Behind this cover are a robot's right drive wheel and its roller belts, which run in screwed covers of their own. Staff must take it off by hand, without tools. Datum: the wheel's axle for y, rearward; x outward from the midline; z from the floor.

- The wheel is 170 mm in diameter, and its outer face is at x 228.
- A steel sill faces outward at x 229. It is free from y -290 to -250 and from y -162 to -92, z 118 to 131; at y -107 to -92 it reaches down to z 81.
- The cover above ends at z 131 and the nose at y -320, sloping to y -325 at z 30. Both stand near x 247; finish flush.
- A squeegee roller stands behind y 100; as it swings and lifts, it comes forward to y 91 within x 247.
- Carry a rubber skirt on the outside: y 3 to 87, z 9 to 36, 3 mm thick, with 3.4 mm holes at y 22, 51 and 79, z 26, and a metal strip over it.
- Wet, with knocks from furniture. 2,000 a year.

Removal without tools and a steel sill point to magnets. Four, each 10 x 3 mm, sit in bosses that reach in to the sill: two near the front, and two just ahead of the wheel, one above the other. The bosses stop 0.3 mm short, so the magnets themselves touch steel.

The tyre leaves no place to hold the cover further back, so the rear 185 mm overhang. A rim 9 mm deep around the 3 mm face stiffens them. Whether the magnets hold against a hard knock needs a test. Along the sill the magnets hold only by friction: at about 18 N a magnet and a friction of 0.2 that is 4 x 18 x 0.2 = 14 N, and furniture that scrapes past could slide the cover back or down. So an 8 mm peg, on a rib between the two bosses ahead of the wheel, reaches 3 mm into the sill at y -100, z 105. About the peg the cover can turn only until its upper edge meets the cover above, 0.6 mm away. The sill's designer is asked for the peg's hole, 8.4 mm in diameter; without it the cover can't seat.

PC-ABS is tough enough for furniture, and injection moulding forms rim, bosses and peg in one shot. At the rear the lower edge drops to z 17 to back the skirt, with three bosses for its screws. A recess 0.7 mm deep marks the step above the skirt, and three chevrons ahead of it are equally deep.

The model, in build123d:

```python
"""Right cover. y = 0 lies 156 ahead of the wheel's axle, so y is 156 more than in the brief. The cover is drawn for the left side, at +x, and mirrored to -x."""

import math
from functools import cache
from build123d import *

WALL = 3  # all large mouldings
SEAM = 0.6  # gap between two panels
NOSE_SEAM_Y = -164
SKIRT_Z = 30
BAND_Z = 131
SIDES = (1, -1)
COVER_X, COVER_END_Y, COVER_STEP_Y = 247, 241, 184  # side covers
FLAP_Y, FLAP_Z, FLAP_SCREW_Y, FLAP_SCREW_Z = (159, 243), (9, 36), (178, 207, 235), 26  # red side skirts
SILL_X = 229
MAGNET, COVER_MAGNETS = (10, 3), ((-124, 123), (-104, 123), (56, 123), (56, 87))
PEG, PEG_D, PEG_IN = (56, 105), 8, 3  # y, z; it reaches so far into a hole of 8.4 in the sill
BLADE_T = 3
BAND_T = 1.5
LEFT = (1, 0, 0)
RIGHT = (-1, 0, 0)
PILOT, SMALL_PILOT = 3.3, 2.3  # in plastic, for thread-forming screws of 4.2 and 2.9


def seat(at, way):
    return Plane(at, z_dir=way).location


def seats(points, way, both=False):
    """Seats at points; with both, their mirror images on the right side follow."""
    return [seat((side * x, y, z), (side * way[0], *way[1:])) for side in SIDES[:1 + both] for x, y, z in points]


FLAP_SCREWS = seats([(COVER_X + BLADE_T + BAND_T, y, FLAP_SCREW_Z) for y in FLAP_SCREW_Y], LEFT, True)


def rod(diameter, start, end, end_diameter=None):
    """A cylinder, or a cone, between two points."""
    way = Vector(end) - Vector(start)
    plane = Plane(start, z_dir=way)
    return Solid.make_cylinder(diameter / 2, way.length, plane) if end_diameter is None else Solid.make_cone(diameter / 2, end_diameter / 2, way.length, plane)


def bores(places, diameter, depth=12, start=-0.5):
    """Round holes into seats, here for the magnets."""
    return [place * rod(diameter, (0, 0, -start), (0, 0, -depth)) for place in places]


def bosses(places, under, length, diameter=8.4):
    """Moulded bosses with draft, that start a distance under their seats."""
    return [place * rod(diameter, (0, 0, -under), (0, 0, -under - length), diameter + length / 50) for place in places]


def pilots(places, under, length, diameter=PILOT):
    return [place * rod(diameter, (0, 0, 0.2 - under), (0, 0, -under - length), diameter - length / 55) for place in places]


def outline(points, radius=0, both=False):
    """A flat outline with rounded corners; with both, the points are one half of it."""
    points = [*points, *((-x, y) for x, y in points[::-1] if x)] if both else points
    turning = sum(a[0] * b[1] - a[1] * b[0] for a, b in zip(points, [*points[1:], points[0]]))
    face = Face(Wire.make_polygon(points if turning > 0 else points[::-1]))
    return face.fillet_2d(radius, face.vertices()) if radius else face


def oblong(width, height, radius, at=(0, 0)):
    """A rectangle with round corners; at half its height they make it a slot."""
    with BuildSketch(mode=Mode.PRIVATE) as sketch:
        with Locations(at):
            if 2 * radius < min(width, height):
                RectangleRounded(width, height, radius)
            elif width == height:
                Circle(width / 2)
            else:
                SlotOverall(max(width, height), min(width, height), rotation=90 * (height > width))
    return sketch.face()


def drafted(plane, size, radius, start, end, draft=1.5, at=(0, 0)):
    """A rounded block along a plane's normal, that narrows from start to end."""
    less = abs(end - start) * math.tan(math.radians(draft))
    ends = [plane.offset(z) * oblong(size[0] - 2 * k, size[1] - 2 * k, radius - k, at) for z, k in ((start, 0), (end, less))]
    return Solid.make_loft([face.outer_wire() for face in ends], ruled=True)


def side_cover_outline(inset):
    front, rear, low, high = NOSE_SEAM_Y + SEAM + inset, COVER_END_Y - inset, SKIRT_Z + inset, BAND_Z - SEAM - inset
    tab, tab_z = FLAP_Y[0] + 2 + inset, FLAP_SCREW_Z - 9 + inset
    return outline([(front - 5, low), (tab - 6, low), (tab, tab_z), (rear, tab_z), (rear, high - 16), (rear - 44, high), (front, high)], 4 - inset / 2)


MAGNET_SEATS = seats([(SILL_X, y, z) for y, z in COVER_MAGNETS], RIGHT, True)
PEG_SEATS = seats([(SILL_X, *PEG)], RIGHT)


@cache
def make_left_cover():
    with BuildPart() as cover:
        loft([Plane.YZ.offset(x) * side_cover_outline(inset) for x, inset in ((COVER_X - 9, 0), (COVER_X, 0.25))], ruled=True)
        loft([Plane.YZ.offset(x) * side_cover_outline(inset) for x, inset in ((COVER_X - 9, 2.4), (COVER_X - WALL, 2.6))], ruled=True, mode=Mode.SUBTRACT)
        add(bosses(MAGNET_SEATS[:4], 0.3, COVER_X - SILL_X - 2, MAGNET[0] + 3.6))
        add([*bores(MAGNET_SEATS[:4], MAGNET[0] + 0.1, MAGNET[1]), *pilots(MAGNET_SEATS[:4], 1, COVER_X - SILL_X - WALL - 1, MAGNET[0] - 1.5)], mode=Mode.SUBTRACT)
        add([*bosses(PEG_SEATS, 1 - PEG_IN, COVER_X - SILL_X + PEG_IN - 3, PEG_D), PEG_SEATS[0] * rod(PEG_D - 1, (0, 0, PEG_IN), (0, 0, PEG_IN - 1), PEG_D),  # the peg, and its tapered tip
             drafted(Plane.YZ, (1.8, 25), 0.5, COVER_X - 2, SILL_X + 1, 0.5, PEG)])  # its rib, from boss to boss
        add(pilots(PEG_SEATS, -PEG_IN, COVER_X - SILL_X - WALL + PEG_IN, PEG_D - 3.6), mode=Mode.SUBTRACT)  # cored, so that the face doesn't sink
        add([rod(6.4, (COVER_X - 2, y, FLAP_SCREW_Z), (COVER_X - 9, y, FLAP_SCREW_Z), 6.2) for y in FLAP_SCREW_Y[:-1]])
        add(drafted(Plane.YZ, (8, 6.4), 3.2, COVER_X - 2, COVER_X - 9, 1, (FLAP_SCREW_Y[-1] + 0.8, FLAP_SCREW_Z)))
        add(pilots(FLAP_SCREWS[:3], BLADE_T + BAND_T, 9.2, SMALL_PILOT), mode=Mode.SUBTRACT)
        with BuildSketch(Plane.YZ.offset(COVER_X)):  # three chevrons, and the step ahead of the squeegee
            with Locations(*((y, 80) for y in (86, 101, 116))):
                Polygon((0, 0), (9, -11), (13, -11), (4, 0), (13, 11), (9, 11), align=None)
            add(outline([(COVER_STEP_Y - 5, FLAP_Z[1] + 2), (COVER_END_Y - 5, FLAP_Z[1] + 2), (COVER_END_Y - 5, 109), (COVER_STEP_Y + 8, 109)], 2))
        extrude(amount=-0.7, mode=Mode.SUBTRACT)
    return cover.part


part = make_left_cover()

result = part.mirror(Plane.YZ)
```
